We need 1,500 covers a year for the encoder end of a servo motor that runs warm in a dusty hall. The motor's flat rear face is an octagon, 174 mm across flats. On its axis stands the encoder: a foot 78 mm wide and 3 mm high, then a body of 60 mm diameter, 26 mm high in all. The cover also carries the encoder's connector, whose M12 neck reaches 7 mm inward and takes a 15 mm locknut, 73 mm from the axis towards one flat. Four M4 threads, 10.5 mm deep, lie on a 152 mm circle. Seen from behind, one is 22.5° clockwise from the connector and the rest follow at 90°. Sealant closes the joint.

At 1,500 a year, with a dome, screw pillars and a connector hole in one shell, a moulding tool makes sense. PBT with 30% glass keeps its shape on a warm motor.

The base is a tray 16 mm high and 172 mm across flats, just inside the motor's edge. It leaves 13 mm inside, so the connector's neck ends 9 mm above the motor face. A tapered eight-sided dome rises to 45 mm over the encoder, with about 8 mm round its body and 16 mm above it. A lower box, 35 mm high, joins the dome on the connector's side.

The shell is 3 mm thick throughout, so it cools evenly. The sides lean 3° on the tray and 5° on the domes to leave the tool. Four pillars carry the screw force straight to the motor, and M4 x 25 screws reach 9 mm into its threads. Their holes and the 12.4 mm connector hole are moulded in.

The model, in build123d:

```python
"""Main encoder cap."""

import math
from typing import NamedTuple
from build123d import *

class Eye(NamedTuple):
    """A round end of an outline, by its centre. Other corners are (x, y) or (x, y, fillet radius)."""
    x: float
    y: float
    r: float


class Servo(NamedTuple):
    """A servo motor. Lengths run from the mounting face to the rear; bearings and seal are bore, outside, width; plug is foot, barrel, length."""
    name: str
    side: float
    pilot: float
    bolt: int
    bolt_r: float
    plate: float
    frame_end: float
    length: float
    cap: float
    tie: int
    tie_r: float
    stator: float
    shrink: float
    rotor: float
    stack: tuple
    winding: float
    brake: tuple
    brake_key: float
    shaft: float
    nose: tuple
    key: tuple
    seat: float
    hub: float
    seal: tuple
    front: tuple
    rear: tuple
    plug: tuple
    lead: float


def on(x, y, z, way):
    """The plane through a point that looks out along way."""
    normal = {"+X": (1, 0, 0), "-X": (-1, 0, 0), "+Y": (0, 1, 0), "-Y": (0, -1, 0), "+Z": (0, 0, 1), "-Z": (0, 0, -1)}.get(way, way)
    return Plane((x, y, z), x_dir=(0, 1, 0) if normal[0] else (1, 0, 0), z_dir=normal)


def polar(r, angle):
    return r * math.cos(math.radians(angle)), r * math.sin(math.radians(angle))


def ring(r, count, first=0.0):
    return [polar(r, first + 360 * k / count) for k in range(count)]


def four(x, y):
    return [(x, y), (-x, y), (-x, -y), (x, -y)]


TOP = on(0, 0, 0, "+Z")
MAIN = Servo("Main", side=174, pilot=114.3, bolt=12, bolt_r=100, plate=20, frame_end=246, length=270, cap=45, tie=5, tie_r=85.5, stator=156, shrink=0.2, rotor=100, stack=(46, 166), winding=18,
             brake=(140, 46), brake_key=22, shaft=32, nose=(-79, -18), key=(10, 8, 45), seat=48, hub=38, seal=(38, 55, 7), front=(40, 80, 18), rear=(30, 62, 16), plug=(60, 40, 125), lead=4.5)
CAP_WALL = 3
CAP_TRAY = 16
CAP_DOME = 41


def outline(corners, grow=0.0):
    """A sketch of straight lines and tangent arcs, anticlockwise through corners and round Eyes."""
    def tangent(a, b):
        run = b[0] - a[0]
        turn = math.atan2(run.Y, run.X) - math.asin((b[1] - a[1]) / run.length)
        return Vector(math.sin(turn), -math.cos(turn))

    def normals(circles):
        return [tangent(a, b) for a, b in zip(circles, circles[1:] + circles[:1])]

    circles = [(Vector(c[0], c[1]), c.r if isinstance(c, Eye) else 0) for c in corners]
    out = normals(circles)
    for k, corner in enumerate(corners):
        mitre = (out[k - 1] + out[k]) / (1 + out[k - 1].dot(out[k]) + 1e-12)
        if isinstance(corner, Eye):
            circles[k] = (circles[k][0], corner.r + grow)
        elif len(corner) == 3:
            r = math.copysign(corner[2], out[k - 1].cross(out[k]).Z)
            circles[k] = (circles[k][0] - mitre * r, r + grow)
        else:
            circles[k] = (circles[k][0] + mitre * grow, 0)
    out = normals(circles)
    with BuildSketch() as sketch:
        with BuildLine():
            for k, (centre, r) in enumerate(circles):
                ahead, next_r = circles[(k + 1) % len(circles)]
                if r:
                    TangentArc(centre + out[k - 1] * r, centre + out[k] * r, tangent=(-out[k - 1].Y, out[k - 1].X))
                Line(centre + out[k] * r, ahead + out[k] * next_r)
        make_face()
    face = sketch.sketch.face()
    return face if face.normal_at().Z > 0 else -face


def rod(d, z0, z1, at=TOP, spots=((0, 0),), mode=Mode.ADD):
    """Cylinders along the normal of at."""
    with Locations(*[at.location * Pos(x, y, (z0 + z1) / 2) for x, y in spots]):
        Cylinder(d / 2, abs(z1 - z0), mode=mode)


def oblong(w, h, r=0.0):
    return [(x, y, r) if r else (x, y) for x, y in four(w / 2, h / 2)]


def octagon(flats, r):
    return [(*p, r) for p in ring(flats / 2 / math.cos(math.pi / 8), 8, 22.5)]


def block(corners, z0, z1, at=TOP, draft=0.0, mode=Mode.ADD):
    """An outline on at, from z0 to z1, that narrows toward z1 by the draft."""
    face = at.offset(z0) * outline(corners)
    extrude(face if z1 > z0 else -face, abs(z1 - z0), taper=draft, mode=mode)


def pocket(corners, z0, z1, at, draft, r):
    """A cast pocket from z0 to its floor at z1, blended by r."""
    with BuildPart() as hollow:
        block(corners, z0, z1, at, draft)
        fillet(hollow.edges().group_by(Axis(at.origin, at.z_dir * (z1 - z0)))[-1], r)
    return hollow.part


def cap_spots(m):
    return ring(m.side / 2 - 11, 4, 67.5)


def encoder_socket_spot(m):
    return 0, 14 - m.side / 2


def encoder_cap_form(m, inset):
    """The outside of the red cap, or with inset its hollow."""
    with BuildPart() as part:
        block(octagon(m.side - 2 - 2 * inset, 10 - inset), 0, CAP_TRAY - inset, draft=3)
        fillet(part.edges().group_by(Axis.Z)[-1], 4 - inset)
        add(pocket(octagon(2 * (CAP_DOME + 2 - inset), 12 - inset), 1, m.cap - inset, TOP, 5, 5 - inset))
        if m is MAIN:
            add(pocket(oblong(50 - 2 * inset, 60 - 2 * inset, 9 - inset), 1, m.cap - 10 - inset, on(0, -34, 0, "+Z"), 5, 5 - inset))
        if inset:
            with Locations(*[(x, y, CAP_TRAY / 2) for x, y in cap_spots(m)]):
                Cone(4.4, 4.8, CAP_TRAY, mode=Mode.SUBTRACT)
    return part.part


def encoder_cap_pins(m):
    with BuildPart() as part:
        with Locations(*[(x, y, CAP_TRAY / 2) for x, y in cap_spots(m)]):
            Cone(2.5, 2.25, CAP_TRAY)
        rod(12.4, CAP_TRAY - CAP_WALL, CAP_TRAY, spots=[encoder_socket_spot(m)])
    return part.part


m = MAIN

with BuildPart() as part:
    add(encoder_cap_form(m, 0))
    add(encoder_cap_form(m, CAP_WALL), mode=Mode.SUBTRACT)
    add(encoder_cap_pins(m), mode=Mode.SUBTRACT)

result = part.part
```
